At each end of its stroke this air cylinder's piston has to land softly. Design the ring that takes the blow; one part serves both ends, 20,000 a year.

It lies with its back, z = 0, on a flat piston face 20.8 mm across. From that face rises a hub, 11 mm in diameter for 1.1 mm, then a 12 mm bead up to z = 1.9. At the end of the stroke the ring meets the floor of a 21.6 mm recess at z = 3. After another 0.8 mm the piston itself would strike the cap.

The blow is 0.3 J, with up to 491 N of air force and the 196 N weight of the payload still pushing. Air for the return stroke enters under the landed ring, at one end through a 2.5 mm hole 9.5 mm from the axis, and must spread quickly. Temperature is 0 to 70 °C. The ring must stay on the piston without loose parts.

Over 0.7 mm of travel the ring takes in 0.3 J from the blow and 0.48 J from air and payload, a mean force of about 1,100 N. The peak is higher, 3,500 N by estimate, and has to be tested. Polyurethane of 95 Shore A is stiff enough for this, and it moulds well.

The working ring runs from 12.8 to 20.4 mm in diameter and is 3 mm thick. That clears the bead inside and leaves 0.6 mm a side to bulge in the recess.

A 1 mm lip with a 10.8 mm bore stretches over the bead and grips the 11 mm hub, so no glue or screw is needed. Six radial gaps, 1.5 mm wide and 1 mm deep, carry air across the striking face.

The flanks lean by 5° for release. The mould parts at the flat back, with the gate on the rim, away from the faces that strike.

The model, in build123d:

```python
"""Buffer."""

import math
from build123d import *

LEAD_IN = 0.3
BUFFER_ID, BUFFER_OD, BUFFER_T = 12.8, 20.4, 3
BUFFER_DRAFT = 5
BUFFER_GAP_COUNT, BUFFER_GAP_W, BUFFER_GAP_DEPTH = 6, 1.5, 1  # let air reach the whole piston
BUFFER_LIP_T = 1  # snaps behind a bead
BUFFER_STRETCH = 0.2  # of the lip's bore
HUB_D = 11


def tan(degrees):
    return math.tan(math.radians(degrees))


# It lies on z = 0, with its lip round the hub
lean, lip = (BUFFER_T - BUFFER_LIP_T) * tan(BUFFER_DRAFT), (HUB_D - BUFFER_STRETCH) / 2
with BuildPart(mode=Mode.PRIVATE) as gap:
    with BuildSketch(Plane.YZ):
        with Locations((0, BUFFER_T)):
            Trapezoid(BUFFER_GAP_W, BUFFER_GAP_DEPTH, 90 - BUFFER_DRAFT, rotation=180, align=(Align.CENTER, Align.MIN))
    extrude(amount=BUFFER_OD)
with BuildPart() as buffer:
    with BuildSketch(Plane.XZ):
        with BuildLine():
            Polyline((lip, 0), (BUFFER_OD / 2, 0), (BUFFER_OD / 2, BUFFER_LIP_T), (BUFFER_OD / 2 - lean, BUFFER_T), (BUFFER_ID / 2 + lean, BUFFER_T),
                     (BUFFER_ID / 2, BUFFER_LIP_T), (lip, BUFFER_LIP_T), close=True)
        make_face()
        fillet(vertices().group_by(Axis.Y)[-1], LEAD_IN)
    revolve(axis=Axis.Z)
    with PolarLocations(0, BUFFER_GAP_COUNT):
        add(gap.part, mode=Mode.SUBTRACT)

result = buffer.part
```
